The base frame of a doner robot has two sides, each a long member with short uprights on it. This piece ties the sides together at four places, and two of the four also carry the spit's drive.

- It spans the 350 mm between the inner faces of the two sides, whose members are 25 mm high and wide.
- Worst load: two of these pieces share 720 N from a full spit. It reaches them through a plate 110 mm wide, fixed under the middle of the span.
- The same piece must serve in all four places.
- It lives in a greasy kitchen and is wiped down wet. Fat and water must not collect inside it.
- 600 a year.

A closed tube welded all round at both ends keeps fat out, so I take square 304 tube, 25 × 25 × 1.5, as high as the side members. It is sawn square to 350 mm.

Each loaded piece carries 360 N. Taken at mid-span, that is 360 × 350 / 4 = 31.5 N m, and over a section modulus of about 1,000 mm³ it gives 31 MPa. The wall is thus set by clean welding more than by strength.

Closing the last seam would trap hot air, which blows through the molten weld. One 3.5 mm vent hole, 25 mm from an end, lets it out. It is clear of the drive's plate and can be turned to the underside. Left open, though, even there it would let wash water and fat into the tube. So once the welded frame has cooled, all 3.5 mm of it is closed with a spot of TIG weld, ground flush for wiping. The program draws the hole as it is drilled, without that weld.

The part in build123d (millimetres):

```python
"""Cross tube."""

import math
from build123d import *

RIGHT = (1, 0, 0)
LEFT = (-1, 0, 0)
UP = (0, 0, 1)


def tan(degrees):
    return math.tan(math.radians(degrees))


TUBE, TUBE_WALL = 25, 1.5
FRAME_W = 400
CROSS_L = FRAME_W - 2 * TUBE


def at(point, z=UP, x=None):
    """The place with its origin at point and its z axis along z."""
    return Plane(origin=point, x_dir=x or (RIGHT if abs(z[0]) < 0.01 else UP), z_dir=z).location


LOW = (Align.CENTER, Align.CENTER, Align.MIN)


def pegs(points, way, d, length, mode=Mode.ADD):
    with Locations(*[at(p, way) for p in points]):
        Cylinder(d / 2, length, align=LOW, mode=mode)


def holes(points, way, d, depth):
    pegs(points, way, d, depth, Mode.SUBTRACT)


def tube(w, h, wall, length, start=0, end=0, bevel=0):
    """Box section from z = 0 to length, with mitres about y and a bevel about x at its far end."""
    with BuildSketch(Plane.XY.offset(-w)) as section:
        RectangleRounded(w, h, wall + 0.5)
        RectangleRounded(w - 2 * wall, h - 2 * wall, 0.5, mode=Mode.SUBTRACT)
    extrude(section.sketch, amount=length + 2 * w)
    split(bisect_by=Plane((0, 0, 0), z_dir=(-tan(start), 0, 1)), keep=Keep.TOP)
    split(bisect_by=Plane((0, 0, length), z_dir=(-tan(end), -tan(bevel), 1)), keep=Keep.BOTTOM)


with BuildPart() as cross:
    tube(TUBE, TUBE, TUBE_WALL, CROSS_L)
    holes([(TUBE / 2, 0, TUBE)], LEFT, 3.5, TUBE_WALL)  # vent for welding; TIG-welded shut once the frame has cooled

result = cross.part
```
